A micro servo needs a cover over its gears that also fixes it to the host by two 2 mm screws 27.8 mm apart, and it is made 1,000,000 times a year. With heights from its 22.7 × 12.2 mm seam and x from the case's centre, 9.9 mm wheels turn at x = -0.7 up to 4.65 mm and at 5.3 up to 9.05 mm, a 3.8 mm pinion at -0.7 reaches 9.10 mm, and a fixed 1.20 mm gear pin there ends at 10.2 mm. The output's 4.90 mm journal leaves at x = 5.3 with up to 50 N sideways and an arm's hub passing at 11.9 mm; a lug on its wheel, 4.7 mm in radius, 31.3° wide and 9.75 mm high, must stop at 100° each way under 0.15 N m. The case below offers 1.25 mm holes at (-9.8, 4.55) and (9.8, -4.55), and 1.2 mm screws rise 4.4 mm at the other two corners.

The upper wheel and pinion need height only round their own axes, so the cover steps up from a 6.6 mm shoulder to a turret that follows them: an 11.9 mm drum and a 6.1 mm lobe, 10.9 mm high. It is moulded in black ABS, gated into the end of a tab, its thickest wall.

The tabs are 2.4 mm thick and span 32.2 mm, with 2.1 mm holes slotted to the ends.

The journal runs in a 4.98 mm bore. Around it, a track 0.7 mm deep is cut into the turret's ceiling. Its ends lie at ±115.65°, so the lug, half of 31.3° wide on each side, stops at ±100°. The roof over the track is 1.05 mm. A blind 1.18 mm socket presses onto the gear pin and holds its upper end.

Two 1.18 mm pegs locate the cover. Two posts have 1.0 mm pilot holes, 5.0 mm deep, in which the screws cut their own thread.

The model, in CadQuery:

```python
"""Top cover."""

from math import acos, cos, degrees, radians, sin, tan

import cadquery as cq

LENGTH, WIDTH = 22.7, 12.2
COVER_H = 6.6
TURRET_H = 4.3
WALL, FLOOR, ROOF = 1.0, 1.0, 1.05
RELIEF = 0.05  # off the inside of a wall, beside the wheels and the motor
DRAFT = 0.5
CORNER_R = 0.4
EDGE_R = 0.2
INSIDE_R = 0.4
LEAD_IN = 0.15  # at the mouths of small bores
TAB_SPAN, TAB_T = 32.2, 2.4
TAB_PITCH, TAB_HOLE, TAB_SLOT = 27.8, 2.1, 1.0  # the standard mounting face of a 9 g servo
TURRET_D, LOBE_D, LOBE_BLEND = 11.9, 6.1, 0.5
DRUM_R, LOBE_R = 5.08, 2.15  # inside the turret, taken at the seam
RECESS_X, RECESS_L, RECESS_W, RECESS_DEPTH = -7.2, 6.0, 9.6, 0.15
DIMPLE_X, DIMPLE_D, DIMPLE_DEPTH, PIP_D, PIP_H = 1.2, 1.5, 0.25, 0.6, 0.15
CORNER_X, CORNER_Y, CORNER_HOLE = 9.8, 4.55, 1.25
SCREW_CORNERS = [(-CORNER_X, -CORNER_Y), (CORNER_X, CORNER_Y)]
PEG_CORNERS = [(-CORNER_X, CORNER_Y), (CORNER_X, -CORNER_Y)]
TOP_PEG_D = 1.18
PEG_H = 1.4
PEG_POST_R = 0.65
SCREW_POST_R = 1.35
PILOT_D, PILOT_DEPTH = 1.0, 5.0
STAGE_4 = (0.4, 7, 23, 0.03, 0.3, 1.2, 0.7)
OUTPUT_X = 5.3
PIN_X = OUTPUT_X - STAGE_4[0] * (STAGE_4[1] + STAGE_4[2]) / 2
JOURNAL_PLAY = 0.08
FLOAT = 0.05
PRESS = 0.02
SLIP = 0.1
PIN_D = 1.2
PIN_L = 12.0
PIN_SUNK = 1.8
FIRST_FACE, SECOND_FACE, THIRD_FACE, OUTPUT_FACE, WHEEL_GAP = 0.7, 1.1, 2.2, 4.2, 0.2
FIRST_Z = 0.25
SECOND_Z = FIRST_Z + FIRST_FACE + WHEEL_GAP
THIRD_Z = SECOND_Z + SECOND_FACE + WHEEL_GAP
OUTPUT_Z = THIRD_Z + THIRD_FACE + WHEEL_GAP
THRUST_Z = OUTPUT_Z + OUTPUT_FACE + 2 * FLOAT
JOURNAL_D = 4.9
STOP_ANGLE = 100
LUG_R = 4.7
LUG_HALF = 360 / STAGE_4[2]


def polar(radius, angle, x=0, y=0):
    return x + radius * cos(radians(angle)), y + radius * sin(radians(angle))


def rounded(length, width, radius):
    return cq.Sketch().rect(length, width).vertices().fillet(radius).reset()


def cone(bottom_r, top_r, height, x, y, z):
    return cq.Solid.makeCone(bottom_r, top_r, height, cq.Vector(x, y, z))


def sector(workplane, inner, outer, half):
    """A piece of a ring about +x."""
    return (
        workplane.moveTo(*polar(outer, -half))
        .threePointArc((outer, 0), polar(outer, half))
        .lineTo(*polar(inner, half))
        .threePointArc((inner, 0), polar(inner, -half))
        .close()
    )


def case_room(height, posts):
    """Inside of the walls; posts are (corners, radius) that stay filled."""
    room = (
        cq.Workplane()
        .placeSketch(rounded(LENGTH - 2 * WALL, WIDTH - 2 * WALL, INSIDE_R))
        .extrude(height, taper=DRAFT)
    )
    for corners, radius in posts:
        for x, y in corners:
            room = room.cut(
                cq.Workplane(origin=(x + WALL * x / CORNER_X, y + WALL * y / CORNER_Y, 0))
                .placeSketch(rounded(2 * (radius + WALL), 2 * (radius + WALL), radius))
                .extrude(height, taper=-DRAFT)
            )
    return room.faces(">Z").edges().fillet(EDGE_R)


def turret(turret_r, lobe_r, height):
    """The drum over the output gear, blended into the lobe over the gear pin."""
    apart, big, small = OUTPUT_X - PIN_X, turret_r + LOBE_BLEND, lobe_r + LOBE_BLEND
    on_drum = 180 - degrees(acos((apart**2 + big**2 - small**2) / (2 * apart * big)))
    on_lobe = degrees(acos((apart**2 + small**2 - big**2) / (2 * apart * small)))
    blend_x, blend_y = polar(big, on_drum, OUTPUT_X)
    inward = 180 + (on_drum + on_lobe) / 2
    outlines = []
    for z in (0, height):
        lean = z * tan(radians(DRAFT))
        drum = [polar(turret_r - lean, angle, OUTPUT_X) for angle in (-on_drum, 0, on_drum)]
        lobe = [polar(lobe_r - lean, angle, PIN_X) for angle in (on_lobe, 180, -on_lobe)]
        outlines.append(
            cq.Workplane(origin=(0, 0, z))
            .moveTo(*drum[0])
            .threePointArc(drum[1], drum[2])
            .threePointArc(polar(LOBE_BLEND + lean, inward, blend_x, blend_y), lobe[0])
            .threePointArc(lobe[1], lobe[2])
            .threePointArc(polar(LOBE_BLEND + lean, -inward, blend_x, -blend_y), drum[0])
            .close()
            .val()
        )
    return cq.Workplane(obj=cq.Solid.makeLoft(outlines, True))


def top_skin():
    skin = (
        cq.Workplane()
        .placeSketch(rounded(LENGTH, WIDTH, CORNER_R))
        .extrude(COVER_H, taper=DRAFT)
        .faces(">Z")
        .edges()
        .fillet(EDGE_R)
    )
    tabs = (
        cq.Workplane()
        .placeSketch(rounded(TAB_SPAN, WIDTH, CORNER_R))
        .extrude(TAB_T, taper=DRAFT)
    )
    holes = cq.Workplane().rarray(TAB_PITCH, 1, 2, 1).circle(TAB_HOLE / 2).extrude(TAB_T)
    slots = (
        cq.Workplane()
        .rarray(TAB_SPAN, 1, 2, 1)
        .rect(TAB_SPAN - TAB_PITCH, TAB_SLOT)
        .extrude(TAB_T)
    )
    skin = skin.union(tabs).cut(holes).cut(slots)
    skin = skin.union(
        turret(TURRET_D / 2, LOBE_D / 2, TURRET_H + 2 * EDGE_R).translate((0, 0, COVER_H - 2 * EDGE_R))
    )
    skin = skin.faces(">Z").edges().fillet(1.5 * EDGE_R)
    recess = (
        cq.Workplane(origin=(RECESS_X, 0, COVER_H - RECESS_DEPTH))
        .placeSketch(rounded(RECESS_L, RECESS_W, CORNER_R))
        .extrude(RECESS_DEPTH)
    )
    dimple_z = COVER_H + TURRET_H - DIMPLE_DEPTH
    return (
        skin.cut(recess)
        .cut(cone(DIMPLE_D / 2 - DIMPLE_DEPTH / 2, DIMPLE_D / 2, DIMPLE_DEPTH, DIMPLE_X, 0, dimple_z))
        .union(cone(PIP_D / 2, PIP_D / 3, PIP_H, DIMPLE_X, 0, dimple_z))
    )


ceiling, roof = COVER_H - RECESS_DEPTH - FLOOR, COVER_H + TURRET_H - ROOF
posts = [(SCREW_CORNERS, SCREW_POST_R), (PEG_CORNERS, PEG_POST_R)]
cover = top_skin().cut(case_room(ceiling, posts))

# eases the side walls beside the third gear
cover = cover.cut(
    cq.Workplane(origin=(PIN_X, 0, 0))
    .circle(WIDTH / 2 - WALL + 1.5 * RELIEF)
    .extrude(ceiling, taper=DRAFT)
)
# and the walls round the second gear
cover = cover.cut(
    cq.Workplane(origin=(OUTPUT_X, 0, 0))
    .circle(DRUM_R + 1.5 * RELIEF)
    .extrude(THIRD_Z + WHEEL_GAP, taper=DRAFT)
)
cover = cover.cut(turret(DRUM_R, LOBE_R, THRUST_Z))

# the lug's track, whose ends are the stops
output = cq.Workplane(origin=(OUTPUT_X, 0, THRUST_Z))
cover = cover.cut(
    sector(output, JOURNAL_D / 4, LUG_R + 2 * SLIP, STOP_ANGLE + LUG_HALF).extrude(roof - THRUST_Z)
)
cover = cover.cut(
    cq.Workplane(origin=(OUTPUT_X, 0, THRUST_Z))
    .circle((JOURNAL_D + JOURNAL_PLAY) / 2)
    .extrude(TURRET_H)
)
cover = cover.cut(cone(JOURNAL_D / 2 + 2 * LEAD_IN, JOURNAL_D / 2, 2 * LEAD_IN, OUTPUT_X, 0, THRUST_Z))

# socket of the gear pin
cover = cover.cut(
    cq.Workplane(origin=(PIN_X, 0, THRUST_Z))
    .circle((PIN_D - PRESS) / 2)
    .extrude(PIN_L - PIN_SUNK + FLOAT - THRUST_Z)
)
cover = cover.cut(cone(PIN_D / 2 + LEAD_IN, (PIN_D - PRESS) / 2, LEAD_IN, PIN_X, 0, THRUST_Z))

cover = cover.cut(cq.Workplane().pushPoints(SCREW_CORNERS).circle(PILOT_D / 2).extrude(PILOT_DEPTH))
for x, y in SCREW_CORNERS:
    cover = cover.cut(cone(CORNER_HOLE / 2, PILOT_D / 2, 2 * LEAD_IN, x, y, 0))
cover = cover.union(cq.Workplane().pushPoints(PEG_CORNERS).circle(TOP_PEG_D / 2).extrude(-PEG_H))
cover = cover.faces("<Z").edges().chamfer(2 * LEAD_IN)

result = cover
```
